Behind a battery hatch in the bell-shaped skirt of a robot, something has to carry the hatch and its screws. Heights are above the floor.
- Skirt: painted nylon, 3 mm thick, round in plan. Outside radius 281 mm at height 215, 266 at 280, 241 at 380 and 186 at 575, in a smooth curve.
- Opening: 232 mm wide by 180 high, corners of 10 mm, centred at 316 mm.
- Hatch: lies in the opening, held by four M3 screws square to the skin, 210 mm apart across and 158 mm in height. It's opened often, so the screws run in brass inserts 4 mm across and 6 mm long. An ABS block, 10 mm across, 9 mm long and bevelled to 8 mm at its foot, is bonded behind the ledge for each insert.
- Two batteries, each 77 mm wide, 167 mm high and 6 kg, pass through upright, one at a time. They may rest on the sill.
- Nothing may show outside except through the hatch's gap.
- 300 a year.

The ledge has to follow a double curve, so I form it from ABS sheet over a mould and trim out the middle. The finished wall is 2.65 mm. Its outer face lies 0.15 mm inside the skirt's inner wall, which is the glue line, and it's bonded there. No fastener then shows on the skin.

Outside, it laps the skirt by 15 mm all round the opening. That is the bonding area, and it's what holds when a 6 kg battery rests on the sill.

The inner opening is a compromise between screws and batteries. A battery needs 167 mm of height and I give it 172, which leaves only 4 mm of ledge behind the hatch above and below. The screws can't sit there. So the opening, 216 mm wide, has large 32 mm corners, and each screw stands on the land that such a corner leaves, its axis 4 to 6 mm from the edge. The four 4 mm holes take the inserts. The wall holds only 2.65 mm of their length and the blocks hold the other 3.35 mm, so the blocks are bonded on before the inserts are melted in.

The part in CadQuery (millimetres):

```python
"""Hatch ledge. A frame bonded behind the skirt's opening: the hatch is screwed onto it."""

import math
import cadquery as cq

SIDES = (-1, 1)  # left, right
WALL = 3
BOND = 0.15  # glue line
HEM_R = 290
SKIRT = [(HEM_R, 130), (288, 170), (281, 215), (266, 280), (241, 380), (186, 575), (151, 695), (101, 865)]
HATCH_Z, HATCH_W, HATCH_H = 316, 232, 180
LEDGE_T = 2.65
LEDGE_LAP = 15
HATCH_SCREWS = (210, 158)
DOORWAY = (216, 172, 32)  # width, height and corners of the ledge's opening: a battery passes it upright
HATCH_INSERT_D = 4


def polar(r, angle, z=0.0):
    return cq.Vector(r * math.cos(math.radians(angle)), r * math.sin(math.radians(angle)), z)


def grid(dx, dy, x=0.0, y=0.0):
    return [(x + i * dx / 2, y + j * dy / 2) for i in SIDES for j in SIDES]


# The bell's line from the knee to past the waist, as radius and height
skirt_line = cq.Edge.makeSpline(
    [cq.Vector(*p) for p in SKIRT],
    tangents=[cq.Vector(0, 1), cq.Vector(*SKIRT[-1]) - cq.Vector(*SKIRT[-2])],
)


def skirt_spot(z):
    """How far along that line the height z lies."""
    t = 0.5
    for _ in range(8):
        t += (z - skirt_line.positionAt(t).y) / skirt_line.Length()
    return t


def on_skirt(z, angle=0.0, y=0.0):
    """The place on the skirt at that height and bearing, y to the side of it; its z points outward."""
    t = skirt_spot(z)
    at, up = skirt_line.positionAt(t), skirt_line.tangentAt(t)
    angle += math.degrees(math.asin(y / at.x))
    way = polar(up.y, angle, -up.x)
    return cq.Plane(polar(at.x, angle, z), cq.Vector(0, 0, 1).cross(way), way)


def skirt_body(depth):
    """The solid bell from the knee to the waist, depth under the skin."""
    points = []
    for k in range(25):
        at, up = skirt_line.positionAt(k / 24), skirt_line.tangentAt(k / 24)
        points.append((at.x - up.y * depth, at.y + up.x * depth))
    return (
        cq.Workplane("YZ")
        .moveTo(*points[0])
        .spline(points[1:], tangents=[skirt_line.tangentAt(0), skirt_line.tangentAt(1)], includeCurrent=True)
        .lineTo(0, points[-1][1])
        .lineTo(0, points[0][1])
        .close()
        .revolve(360, (0, 0), (0, 1))
    )


def rear_block(width, height):
    return cq.Workplane("XY").box(HEM_R, width, height).translate((HEM_R, 0, HATCH_Z))


HATCH_FIXINGS = [on_skirt(z, 0, y) for y, z in grid(*HATCH_SCREWS, 0, HATCH_Z)]

face, back = skirt_body(WALL + BOND), skirt_body(WALL + BOND + LEDGE_T)
outline = rear_block(HATCH_W + 2 * LEDGE_LAP, HATCH_H + 2 * LEDGE_LAP)
width, height, corner = DOORWAY
opening = rear_block(width, height).edges("|X").fillet(corner)

frame = face.intersect(outline).cut(back).solids().val()
ledge = cq.Workplane(obj=frame.transformGeometry(cq.Matrix())).cut(opening)
for fixing in HATCH_FIXINGS:
    ledge = ledge.cut(cq.Workplane(fixing).circle(HATCH_INSERT_D / 2).extrude(-10))

result = ledge
```
